- Joins a toy helicopter's lower rotor to its rotating steel tube.
- Datum: the blade holder's tilt axis, z = 0, on the mast; mm.
- Tube: 2.0 dia, running right through, with a flat 0.92 from the axis between z 3 and 7, facing +x.
- Blade holder: 3.9 high, tilts ±9.6° about a level axis 40° from +x toward +y. Its central hole is 3.8 along that axis and 4.7 across. Beyond the hole it has 1.7 dia seats reaching 3.05 from the mast.
- Stabiliser bar: lies along x and teeters ±15° about y at z 10. Its ring is 2.6 thick, with a hole 4.1 along x and 4.0 along y; the hole's ends must stop the teeter on this part.
- Two steel pins, 0.8 dia × 2 with a 0.84 knurl on the inner half, carry the bar.
- Torque 9.8 mN·m when blocked; lift 0.19 N.
- One per toy, 500,000 a year.

Moulding the hub straight onto the tube, in PA6, saves a screw and a press fit. The plastic fills the tube's flat and cannot turn or slide.

The body is 3.3 mm across, the diameter at which the bar's ring touches at 15°. Round the holder's axis it grows to 3.55 mm, which leaves the holder 0.125 mm of end play each way.

Two 1.5 mm stubs reach 2.9 mm from the mast into the holder's seats. Blocked, each takes about 9.8 / 4.8 = 2 N, and bends at 2 × 0.63 / 0.33 = 4 MPa.

At z 10, small bosses end 0.05 mm short of the ring on each side. The pins press into 0.78 mm seats in them and stop on the tube, so their depth needs no gauge. A thicker foot, 3.7 mm across, ends the hub at z −4.2.

The model, in FreeCAD:

```python
"""Lower hub. Moulded on the tube, whose flat keys it. The flybar's pins stop on the tube."""

import math
import FreeCAD as App
import Part
from FreeCAD import Vector

TUBE_D, TUBE_BORE, TUBE_Z = 2.0, 1.6, (20.0, 86.0)  # 2 x 0.2 hard-drawn capillary tube
FINE_PRESS = 0.02
TUBE_FLAT, TUBE_FLATS = 0.92, [(TUBE_Z[0], 22.6), (62.0, 66.0)]  # the flats' distance from the axis; their ends, for the tube's gear and for this hub, in the toy's heights, where this part's z = 0 is LOWER_Z
LOWER_Z = 59.0
LINK_L = 10.0
PHASE = 40  # flybar to holder, in plan
HUB_D = 3.3
HUB_FOOT = -4.2
HUB_FOOT_D = 3.7
HUB_FOOT_H = 1.2
LOWER_HUB_TOP = 12.9
HUB_WAIST_D, HUB_WAIST_H = 3.55, 4.2  # the lower holder's stop
HOLDER_STUB_D = 1.5
STUB_OUT = 2.9
TEETER_PIN_D = 0.8
TEETER_BOSS_D = 2.0
RING_HOLE_W = 4.0
PLAY = 0.1


def polar(r, degrees):
    return r * math.cos(math.radians(degrees)), r * math.sin(math.radians(degrees))


def rod(a, b, d, d_end=None):
    """A round bar or a cone from a to b."""
    start = Vector(*a)
    way = Vector(*b) - start
    if d_end:
        return Part.makeCone(d / 2, d_end / 2, way.Length, start, way)
    return Part.makeCylinder(d / 2, way.Length, start, way)


def ground_off(flat_at, z0, z1):
    """What a flat on the +x side takes from a shaft along z."""
    return Part.makeBox(2, 4, z1 - z0, Vector(flat_at, -2, z0))


def teeter_pin_seat(side, floor):
    d, face = TEETER_PIN_D - FINE_PRESS, (RING_HOLE_W - PLAY) / 2
    bore = rod((0, side * floor, LINK_L), (0, side * (face - 0.1), LINK_L), d)
    lead_in = rod((0, side * (face - 0.1), LINK_L), (0, side * face, LINK_L), d, d + 0.2)
    return bore.fuse(lead_in)


def hub(top, sense):
    """The bosses of the flybar's pins lie along y; the holder's stubs trail x by PHASE as the rotor turns.
    sense: -1 clockwise from above, as here, which puts the +x stub toward +y."""
    face, span = (RING_HOLE_W - PLAY) / 2, polar(STUB_OUT, -sense * PHASE)
    body = rod((0, 0, HUB_FOOT), (0, 0, top), HUB_D)
    body = body.makeFillet(0.3, [e for e in body.Edges if abs(e.CenterOfMass.z - top) < 1e-4])
    return body.multiFuse([
        rod((0, 0, HUB_FOOT), (0, 0, HUB_FOOT + HUB_FOOT_H), HUB_FOOT_D),
        rod((0, -face, LINK_L), (0, face, LINK_L), TEETER_BOSS_D),
        rod((-span[0], -span[1], 0), (*span, 0), HOLDER_STUB_D),
    ]).removeSplitter()


part = hub(LOWER_HUB_TOP, -1)
part = part.fuse(rod((0, 0, -HUB_WAIST_H / 2), (0, 0, HUB_WAIST_H / 2), HUB_WAIST_D)).removeSplitter()
part = part.cut(rod((0, 0, HUB_FOOT), (0, 0, LOWER_HUB_TOP), TUBE_D).cut(ground_off(TUBE_FLAT, *(z - LOWER_Z for z in TUBE_FLATS[1]))))
for side in (-1, 1):
    part = part.cut(teeter_pin_seat(side, TUBE_BORE / 2))

result = part.removeSplitter()
Part.show(result)
```
